- Links the steering rack to one front wheel's steering arm on a small delivery vehicle.
- The two ball centres stand 166.4 mm apart when the wheels are set straight.
- Inner ball joint: its M12 male thread starts 30 mm from its ball and ends at 60.
- Outer ball joint: its M12 male thread starts 24 mm from its ball and ends at 62.
- Each joint is locked by a nut 6 mm high, and the length must be adjustable to set the toe.
- Pull and push up to 6 kN, when a wheel is forced against the held steering.
- Stones, water and salt from the road.
- Quantity: 600 a year.

The joints have male threads, so the rod is a bar with a tapped hole in each end. An 80 mm length leaves 42 and 44 mm to the ball centres: room for the lock nuts, and 18 mm of each thread inside, 1.5 times its diameter. The holes are threaded 24 mm deep, so each joint can still go 6 mm further in.

Hexagon bar, 19 mm across flats, gives a spanner its hold without any milling. Over the threads about 200 mm² remain, so 6 kN makes 30 MPa. C45 keeps the threads sound when the nuts are tightened again and again.

Both threads are right-handed. With both lock nuts loose, turning the rod alone therefore doesn't change the distance between the balls, and the inner joint's stem is round, with a bellows clipped on it, so a spanner can't hold it. To set the toe, only the outer nut is loosened: the stem then turns with the rod in its ball socket, and the rod moves 1.75 mm a turn along the outer joint's thread. The bellows' clip on the stem is closed after that, so that the bellows isn't twisted. That is slower, but both ends use the same tap.

The bar is sawn, tapped at both ends and zinc plated.

The part in build123d (millimetres):

```python
"""Tie rod."""

import math
from typing import NamedTuple
from build123d import *

KINGPIN_X = 335
STEER_ARM = 110
ACKERMANN = 20
HOUSING_HALF = 58
COLLAR = 12
SOCKET_BALL = 18
PROFILE_BORE = 6.8
CUT = Mode.SUBTRACT
UP = (0, 0, 1)
DOWN = (0, 0, -1)


def sin(degrees):
    return math.sin(math.radians(degrees))


def cos(degrees):
    return math.cos(math.radians(degrees))


def facing(point, way, x_dir=None):
    """The place at point whose z looks along way."""
    return Location(Plane(tuple(point), x_dir=x_dir, z_dir=tuple(way)))


def rod(d, start, end, place=Location()):
    """A cylinder along the z of place."""
    return place * Solid.make_cylinder(d / 2, end - start, Plane((0, 0, start)))


def outline(points):
    """A face through (x, y) or (x, y, corner radius)."""
    with BuildSketch(mode=Mode.PRIVATE) as sketch:
        ring = [p[:2] for p in points]
        clockwise = sum((b[0] - a[0]) * (b[1] + a[1]) for a, b in zip(ring, ring[1:] + ring[:1])) > 0
        Polygon(*(ring[::-1] if clockwise else ring), align=None)
        for x, y, radius in (p for p in points if len(p) > 2 and p[2]):
            fillet(sketch.vertices().sort_by_distance((x, y, 0))[0], radius)
    return sketch.sketch


def turned(profile):
    """A round piece about z from its half section, (radius, z) or (radius, z, corner radius)."""
    with BuildPart(mode=Mode.PRIVATE) as part:
        revolve(Plane.XZ * outline(profile), Axis.Z)
    return part.part


PITCH = {3: 0.5, 4: 0.7, 5: 0.8, 6: 1, 8: 1.25, 10: 1.5, 12: 1.75}


class Hole(NamedTuple):
    """Drilled against the z of its place. A tapped one has d and depth of its thread; through: no drill point follows."""
    place: Location
    d: float
    depth: float
    tapped: bool = False
    through: bool = True


def cut_holes(holes):
    for hole in holes:
        r, core = hole.d / 2, (hole.d - PITCH[hole.d]) / 2 if hole.tapped else hole.d / 2
        floor = hole.depth + (3 * PITCH[hole.d] if hole.tapped else 0)
        point = [(r, -hole.depth), (core, -hole.depth), (core, -floor)] if hole.tapped else [(r, -floor)]
        add(rod(hole.d, -hole.depth - 0.5, 1, hole.place) if hole.through else hole.place * turned([(0, 1), (r, 1), *point, (0, -floor - 0.6 * core)]), mode=CUT)


class Bar(NamedTuple):
    """A length of stock from z = 0 up; a mitre leans its end along x."""
    section: dict
    length: float
    holes: list = ()
    mitres: tuple = (0, 0)


def stock_face(section):
    with BuildSketch(mode=Mode.PRIVATE) as face:
        if section["type"] == "box":
            RectangleRounded(section["w"], section["h"], section["r"])
            RectangleRounded(section["w"] - 2 * section["wall"], section["h"] - 2 * section["wall"], section["r"] - section["wall"], mode=CUT)
        elif section["type"] == "polygon":
            add(outline(section["outline"]))
            Circle(PROFILE_BORE / 2, mode=CUT)
        elif section["type"] == "hex":
            RegularPolygon(section["af"] / 2, 6, major_radius=False)
        else:
            Circle(section["d"] / 2)
            if section["type"] == "tube":
                Circle(section["d"] / 2 - section["wall"], mode=CUT)
    return face.sketch


TIE_END = 44


def track_rod(length):
    """Hexagon bar, tapped at both ends for its ball joints."""
    return Bar({"type": "hex", "af": 19}, length, [Hole(p, 12, 24, True, False) for p in (facing((0, 0, 0), DOWN), Pos(0, 0, length))])


ARM_BALL = (-STEER_ARM * sin(ACKERMANN), STEER_ARM * cos(ACKERMANN))
RACK_Y = ARM_BALL[1]  # in line with the tie rods
RACK_TRAVEL = 43  # turns the inner wheel 30 degrees and the outer 23
RACK_HALF = HOUSING_HALF + COLLAR + RACK_TRAVEL
INNER_BALL, OUTER_BALL = (RACK_HALF + SOCKET_BALL, RACK_Y), (KINGPIN_X + ARM_BALL[0], ARM_BALL[1])
TIE_L, TIE_START = math.dist(INNER_BALL, OUTER_BALL), 42
TIE_ROD = track_rod(round(TIE_L - TIE_START - TIE_END))
spec = TIE_ROD

with BuildPart() as part:
    extrude(Pos(0, 0, -40) * stock_face(spec.section), spec.length + 80, dir=UP)
    for z, mitre, keep in zip((0, spec.length), spec.mitres, (Keep.TOP, Keep.BOTTOM)):
        split(bisect_by=Plane((0, 0, z), z_dir=(-sin(mitre), 0, cos(mitre))), keep=keep)
    cut_holes(spec.holes)

result = part.part
```
